The turning table of a welding positioner runs on a bought slewing ring, which needs a true seat on a welded cradle.

The cradle's front plate is 12 mm thick with a 384 mm bore, and has a 12 mm hole behind each of the ring's twelve screws. It will not be flat after welding. An opening for a pinion comes within 249 mm of the axis.

The fixed inner ring is 453.7 mm outside and 376 inside. Twelve M12 screws on a 408 circle, the first 15° from horizontal, stick out 12 mm below its base. The turning outer ring has a 458 bore, and its underside is 10 mm above that base.

Upright, with 600 kg on it, the ring tips the seat with 1.9 kN m. The ring must be centred without relying on its screws. Dust and spatter get everywhere. 100 a year.

The front plate can't serve as the seat, so a separate ring is welded on and machined afterwards, when the cradle has finished moving. It is cut from S235 plate, 384 mm inside and 472 outside, which stays 13 mm off the pinion's opening.

Milling takes the seat down to 15 mm and leaves a rim 5 mm higher. The rim's 454 mm bore centres the inner ring with 0.15 mm a side, and has a small lead-in. It ends 5 mm below the turning ring.

The 15 mm holds the screws' full 12 mm of thread. The load on them is modest: 4 × 1.9 kN m / (12 × 0.408 m) = 1.6 kN on the worst M12. The twelve holes go right through, so chips and coolant fall out.

Seat face and rim are both milled with the cradle lying on its back, so that they stay true to each other.

CAD program (CadQuery, mm):

```python
"""Bearing seat. Z = 0 is the face welded to the front plate; the inner ring's base rests at Z = 15."""

import cadquery as cq

LEAD_IN = 1
CRADLE_BORE = 384
SEAT_D, SEAT_FACE, SEAT_RIM = 472, 15, 5
SLEW_BALLS = 456
SLEW_GAP = 1
SLEW_IN_PCD = 408
SLEW_SCREWS = 12
SEAT_PILOT = SLEW_BALLS - 2 * SLEW_GAP


def half_section(points):
    """A section (r, z) to revolve about Z."""
    return cq.Workplane("XZ").polyline(points).close()


c, pilot, top = LEAD_IN / 2, SEAT_PILOT / 2, SEAT_FACE + SEAT_RIM
seat = (
    half_section([
        (CRADLE_BORE / 2, 0),
        (SEAT_D / 2, 0),
        (SEAT_D / 2, top),
        (pilot + c, top),
        (pilot, top - c),
        (pilot, SEAT_FACE),
        (CRADLE_BORE / 2, SEAT_FACE),
    ])
    .revolve(360, (0, 0, 0), (0, 1, 0))
    .copyWorkplane(cq.Workplane("XY", origin=(0, 0, top)))
    .polarArray(SLEW_IN_PCD / 2, 15, 360, SLEW_SCREWS)
    .hole(12)
)

result = seat
```
